Needed: a holder for one end bearing of a track's sprocket shaft, 80 a year. It sits in the track's side plate, out in the mud. Distances run outward from the plate's inner face.

- Plate: 6 mm thick, with a 72 mm hole on the shaft's axis and four M6 threads on an 88 mm circle.
- Bearing: sealed on both sides, 62 mm outside, 16 mm wide, from 0 to 16 mm. It is pressed on the 30 mm shaft, which ends flush with it.
- Radial load: 1.5 kN at peak belt pull.
- The shaft is located endwise elsewhere, so the holder must not squeeze the bearing.
- The hull wall stands at 37 mm.
- It goes on and comes off from outside.

Everything here is round about one axis, so the housing is turned from 6061-T6, with four screw holes and two tapped ones drilled in a jig, then anodised.

A 71.7 mm pilot centres it in the plate's hole. Four M6 screws at 5 kN each grip the 102 mm flange with 4 × 5 × 0.15 = 3 kN of friction, twice the load.

The seat is 62.02 mm, a bonding fit for the outer ring. At 16.5 mm deep it leaves the bearing half a millimetre, so the shaft's length tolerance cannot load it. A further recess, 54 mm across and 1.5 mm deep, keeps the floor clear of the turning shaft and inner ring.

The outer end is closed by a 3.5 mm floor, so no mud enters there and that end needs no shaft seal. It ends at 21.5 mm, leaving 15.5 mm to the hull.

The housing is bonded to a bearing that is pressed on the shaft, and its flange lies flat on the plate, with nothing for a puller to grip. So the flange has two M6 threads right through it, opposite each other on the 88 mm circle and midway between the screw holes, and filled with grease against the mud. Once the four screws are out, M6 × 30 screws turned into these threads push on the plate and bring housing and bearing off together. They must move 16 mm to leave the shaft, and the screws, whose thread stops up to 3 mm short of the head, push them 30 − 6 − 3 = 21 mm. Next to the hull they have only 15.5 mm, so there the track is first unbolted from the hull.

CAD program (FreeCAD, mm):

```python
"""Bearing housing. Closed housing of a sprocket bearing; z = 0 is the track plate's inner face."""

import math
import FreeCAD as App
import Part
from FreeCAD import Vector

BOND = 0.02  # H7 seat of a bonded outer ring, over the ring
LEAD = 0.5  # lead-in chamfer
CLEAR = {3: 3.4, 4: 4.5, 5: 5.5, 6: 6.6, 8: 9.0, 10: 11.0}
BEARINGS = {6700: (10, 15, 4), 6802: (15, 24, 5), 6803: (17, 26, 5), 6805: (25, 37, 7), 6808: (40, 52, 7), 6204: (20, 47, 14), 6206: (30, 62, 16)}
FRAME_T = 6
CAP_PILOT = 72
CAP_CIRCLE = 88
END_FLOAT = 0.5
Z = Vector(0, 0, 1)


def polar(r, degrees):
    return r * math.cos(math.radians(degrees)), r * math.sin(math.radians(degrees))


def ring_of(circle, count, start=0, z=0):
    """Places on a bolt circle."""
    return [Vector(*polar(circle / 2, start + k * 360 / count), z) for k in range(count)]


def section(*corners):
    """Half the section of a round piece, from corners (diameter, z) or (diameter, z, chamfer)."""
    points, edge = [Vector(c[0] / 2, 0, c[1]) for c in corners], []
    for k, (corner, p) in enumerate(zip(corners, points)):
        beside = points[k - 1], points[(k + 1) % len(points)]
        edge += [p + (q - p).normalize() * corner[2] for q in beside] if len(corner) > 2 else [p]
    return Part.Face(Part.makePolygon(edge + [edge[0]]))


def drill(shape, places, d, depth):
    """Plain holes, down from each place."""
    return shape.cut([Part.makeCylinder(d / 2, depth, p - Z * depth) for p in places])


seat, width = BEARINGS[6206][1] + BOND, BEARINGS[6206][2] + END_FLOAT
housing = section(
    (seat, 0, LEAD), (CAP_PILOT - 0.3, 0, LEAD), (CAP_PILOT - 0.3, FRAME_T), (102, FRAME_T), (102, FRAME_T + 6, 1), (72, FRAME_T + 6), (72, width + 5, 2),
    (0, width + 5), (0, width + 1.5), (seat - 8, width + 1.5), (seat - 8, width), (seat, width)).revolve(Vector(0, 0, 0), Z, 360)
housing = drill(housing, ring_of(CAP_CIRCLE, 4, 45, FRAME_T + 6), CLEAR[6], 6)
housing = drill(housing, ring_of(CAP_CIRCLE, 2, 0, FRAME_T + 6), 6, 6)  # M6 threads: screws in them push on the plate and draw the housing off

result = housing
Part.show(result)
```
